Please design the rear member of the top ring of a welded stainless bath frame. The ring is 655 mm long outside, and its end members and the legs under its corners are 25 mm square with 2 mm corner radii.

Measure along the rail from its left outer corner, seen from the front. At 210 and 300 mm, two 13.9 mm bushes pass level through the rail at mid-height and are welded in at front and rear; a column bolts to them. At 467.5 mm a 4 mm pin stands upright at mid-width, reaches the full depth of the rail and locates the plate on top. It must sit tight. A weld stud goes on the top face at 380 mm.

The column pushes forward on the two bushes with about 160 N together, and hangs up to 150 N of weight on them. Warm water and dilute acid splash the frame. We need 80 a year.

The neighbours set a 25 mm square section, so I take standard 304 tube with a 1.5 mm wall. It welds to the rest of the frame and stands the splashes once passivated. Both ends are sawn at 45 degrees, 655 mm over the long side, so the ring closes with no open tube ends.

The column's 160 N acts 242 mm from one leg's axis and 388 mm from the other's, which gives 160 × 242 × 388 / 630 = 24 N m at most. With the bush holes counted as open, the section modulus is about 540 mm³ and the stress 44 MPa. The 150 N of weight bends the rail downward with 22 N m; that way the modulus is about 950 mm³, which adds 24 MPa. Together they make 68 MPa, well under the steel's yield near 200 MPa.

The bush holes are 14 mm through both walls, leaving 0.1 mm for the bushes to slide in before welding. The pin's hole also goes through both walls and is reamed to 3.95 mm. One 1.5 mm wall would let the pin rock; two, 22 mm apart inside, hold it upright.

CAD program (build123d, mm):

```python
"""Top rear rail.

The origin is the middle of the rail, 327.5 from its left outer corner. Seen from the front, x runs to the right, y to the rear and z up, so LEFT points to the front here.
"""

from typing import NamedTuple
from build123d import *

DOWN = (0, 0, -1)
LEFT = (0, -1, 0)
SIDES = (-1, 1)
TUBE, TUBE_WALL, TUBE_R = 25, 1.5, 2
FRAME_L = 655
STATION_PITCH = 145
FRAME_Y = STATION_PITCH / 2
MOUNT_Y = 45
MOUNT_HOLE = 14
DOWEL_D = 4
DOWEL_ALONG = 140
DOWEL_SEAT = 3.95


class Bore(NamedTuple):
    """A drilled hole: its mouth, its direction, the drill and the depth at full diameter, and what follows the drill."""
    at: tuple
    along: tuple
    d: float
    depth: float
    through: bool = True
    tap: float = 0
    tap_depth: float = 0
    pitch: float = 0
    sink: float = 0
    ream: float = 0
    flat: bool = False


def holes(bores):
    """The room that drills, taps, reamers and countersinks leave."""
    rooms = []
    for b in bores:
        wide, end = b.tap or b.ream or b.d, b.depth + 0.5 * b.through
        step = end if b.through else b.tap_depth or (end - 1 if b.ream else end)
        wall = [(b.sink, -0.5), (b.sink, 0), (wide, (b.sink - wide) / 2)] if b.sink else [(wide, -0.5)]
        wall += [(wide, step)] + ([(b.d, step), (b.d, end)] if step < end else [])
        tip = end if b.through or b.flat else end + 0.3 * b.d
        outline = Wire.make_polygon([(0, 0, -0.5), *((d / 2, 0, z) for d, z in wall), (0, 0, tip)])
        rooms.append(facing(b.at, b.along) * Solid.revolve(Face(outline), 360, Axis.Z))
    return rooms


def facing(at, way):
    return Plane(tuple(at), z_dir=tuple(way)).location


def tube_section():
    with BuildSketch(Plane.YZ) as sketch:
        RectangleRounded(TUBE, TUBE, TUBE_R)
        RectangleRounded(TUBE - 2 * TUBE_WALL, TUBE - 2 * TUBE_WALL, TUBE_R - TUBE_WALL, mode=Mode.SUBTRACT)
    return sketch.sketch


RAIL_HOLES = [Bore((-FRAME_Y + side * MOUNT_Y, TUBE / 2, 0), LEFT, MOUNT_HOLE, TUBE) for side in SIDES]
REAR_DOWEL, FRONT_DOWEL = (Bore((along, 0, TUBE / 2), DOWN, DOWEL_D - 0.2, TUBE, ream=DOWEL_SEAT) for along in (DOWEL_ALONG, -DOWEL_ALONG))
length = FRAME_L
mitred = True
bores = [*RAIL_HOLES, REAR_DOWEL]

with BuildPart() as part:
    extrude(tube_section(), length / 2, both=True)
    for side in SIDES if mitred else ():
        split(bisect_by=Plane((side * (length - TUBE) / 2, 0, 0), z_dir=(side, -1, 0)), keep=Keep.BOTTOM)
    if bores:
        add(holes(bores), mode=Mode.SUBTRACT)

result = part.part
```
